End plate of a small hand slide that positions a welding head. It closes the frame, holds the guide rods and supports the screw.

- Datum: the back face and centre line of the slide's base, which is 90 mm wide and 13 mm thick. Two M5 threads in the base's end lie 6.5 mm up, at ±33 mm.
- Two 12 mm guide rods lie 24 mm up, at ±33 mm. They have M5 threads in their ends and stand 3 mm out beyond the base's end.
- The screw's axis is 24 mm up, on the centre line. It runs in a sintered bush 14 mm outside and 10 mm long, and a 10 mm journal passes on outward to a handwheel.
- The screw pushes the bush outward with 190 N, the head's weight.
- Whatever is bolted to the slider passes over this plate at 37 mm up.
- Four per product, 800 a year.

At 35 mm high the plate stays 2 mm under whatever travels over it. It is as wide as the base, 90 mm, and 12 mm thick.

The bush settles the thickness. Its 14 mm seat is 10 mm deep, and only an 11 mm hole goes on through the last 2 mm. The shoulder left there takes the screw's thrust: 190 N on 59 mm² is 3.2 MPa, so the press fit carries none of it.

The rods sit in 12 mm seats 3 mm deep. These locate them, and the M5 screws only pull. Screw heads are sunk 5.5 mm, which leaves 3.5 mm of metal between head and rod.

Bush and rod seats are milled from one side in one clamping, so their spacing is the same in every plate and the slider does not bind. 6061-T6 cuts fast, which counts at 800 a year. The plates are tumbled, then powder-coated with the seats masked.

The model, in CadQuery:

```python
"""Slide end, lying on its inner face: X is the height over the base's back face, Y runs across from the centre line, Z outward from the base's end."""

import cadquery as cq

SLIDE_W = 90
SLIDE_BASE = 13
SLIDE_END = (35, 12)
SLIDE_AXIS = 24
SLIDE_ROD_Y = 33
SLIDE_ROD_D = 12
SLIDE_ROD_SEAT = 3
SLIDE_BUSH = (10, 14, 10)
CLEAR = {3: 3.4, 4: 4.5, 5: 5.5, 6: 6.6, 8: 9, 10: 11, 12: 13}
COUNTERBORE = {5: (9.5, 5.5), 6: (11, 6.5)}
BOTH = (-1, 1)

END_SCREWS = [(x, s * SLIDE_ROD_Y) for x in (SLIDE_BASE / 2, SLIDE_AXIS) for s in BOTH]
WIDEST = cq.selectors.RadiusNthSelector(-1)

height, t = SLIDE_END
_, bush_d, bush_depth = SLIDE_BUSH

end = (
    cq.Workplane("XY")
    .box(height, SLIDE_W, t, centered=(False, True, False))
    .faces(">Z")
    .workplane(origin=(0, 0, 0))
    .pushPoints(END_SCREWS)
    .cboreHole(CLEAR[5], *COUNTERBORE[5])
)

# rod seats, in the inner face
end = (
    end.copyWorkplane(cq.Workplane("XY"))
    .pushPoints([(SLIDE_AXIS, s * SLIDE_ROD_Y) for s in BOTH])
    .circle(SLIDE_ROD_D / 2)
    .cutBlind(SLIDE_ROD_SEAT)
    .faces("<Z")
    .edges(WIDEST)
    .chamfer(0.3)
)

# bush seat
end = (
    end.copyWorkplane(cq.Workplane("XY"))
    .moveTo(SLIDE_AXIS, 0)
    .circle(bush_d / 2)
    .cutBlind(bush_depth)
    .faces("<Z")
    .edges(WIDEST)
    .chamfer(0.5)
)

# the shoulder behind the bush takes the screw's thrust
end = (
    end.copyWorkplane(cq.Workplane("XY"))
    .moveTo(SLIDE_AXIS, 0)
    .circle(CLEAR[10] / 2)
    .cutBlind(t)
)

result = end
```
